This is the lowest frame of a desktop machine of 40 kg, print included, and it shows from outside. Measured from its centre, four M6 countersunk bolts come up through it at (±231, ±231) mm. Each clamps a Ø44 spacer above it, and a Ø40 rubber foot is glued over each bolt head. The outline should match the 515 mm square plate above, which has corners of R8. That plate draws and blows cooling air through slots that lie within 140 mm of the centre in x and in y. A socket 40 mm wide hangs down through the rim at the front edge, centred at x = −188, and reaches 26 mm inward. Each corner carries about 100 N, straight into its foot. 1,000 are needed a year, for indoor use.

The load passes from each spacer straight into the foot below, so the rim hardly bends, and a flat ring is enough. I laser-cut it from 5 mm aluminium 6061-T6 and anodise it, since it is seen.

The ring is 55 mm wide. That leaves 4.5 mm outside each Ø44 spacer and 6.5 mm inside it. The open middle, 405 mm square, lets the air reach the slots above.

The bolt holes are 6.6 mm, countersunk from below to 13.4 mm. The sinks are 3.4 mm deep, so the heads lie flush and the feet stick to a flat face.

The socket gets a notch 42 mm wide and 28 mm deep, open to the front. It leaves 27 mm of the ring behind it, so the rim stays in one piece.

The model, in FreeCAD:

```python
"""Lower rim."""

import FreeCAD as App
import Part
from FreeCAD import Vector

HALF = 257.5
RIM_T, RIM_W, RIM_R = 5, 55, 8
USB_X = -188
USB_W = 40
USB_L = 26
POST = 231
CLEAR = {2: 2.4, 3: 3.4, 4: 4.5, 5: 5.5, 6: 6.6}
CORNERS = [(1, 1), (-1, 1), (-1, -1), (1, -1)]


def square(pitch):
    return [Vector(sx * pitch / 2, sy * pitch / 2, 0) for sx, sy in CORNERS]


def rect(x0, x1, y0, y1, r):
    plate = Part.makeBox(x1 - x0, y1 - y0, RIM_T, Vector(x0, y0, 0))
    upright = [e for e in plate.Edges if e.BoundBox.ZLength > RIM_T / 2]
    return plate.makeFillet(r, upright)


def holes(points, d):
    return [Part.makeCylinder(d / 2, RIM_T, p) for p in points]


def sink(points, d, mouth):
    """A 90 degree countersink or lead-in at the mouth of a hole of diameter d."""
    return [Part.makeCone(mouth / 2, d / 2, (mouth - d) / 2, p) for p in points]


def rim_outline():
    inner = HALF - RIM_W
    return rect(-HALF, HALF, -HALF, HALF, RIM_R).cut(rect(-inner, inner, -inner, inner, 20))


rim = rim_outline()
rim = rim.cut(rect(USB_X - USB_W / 2 - 1, USB_X + USB_W / 2 + 1, -HALF - 5, -HALF + USB_L + 2, 2))
rim = rim.cut(holes(square(2 * POST), CLEAR[6]))
rim = rim.cut(sink(square(2 * POST), CLEAR[6], 2.24 * 6))

result = rim
Part.show(result)
```
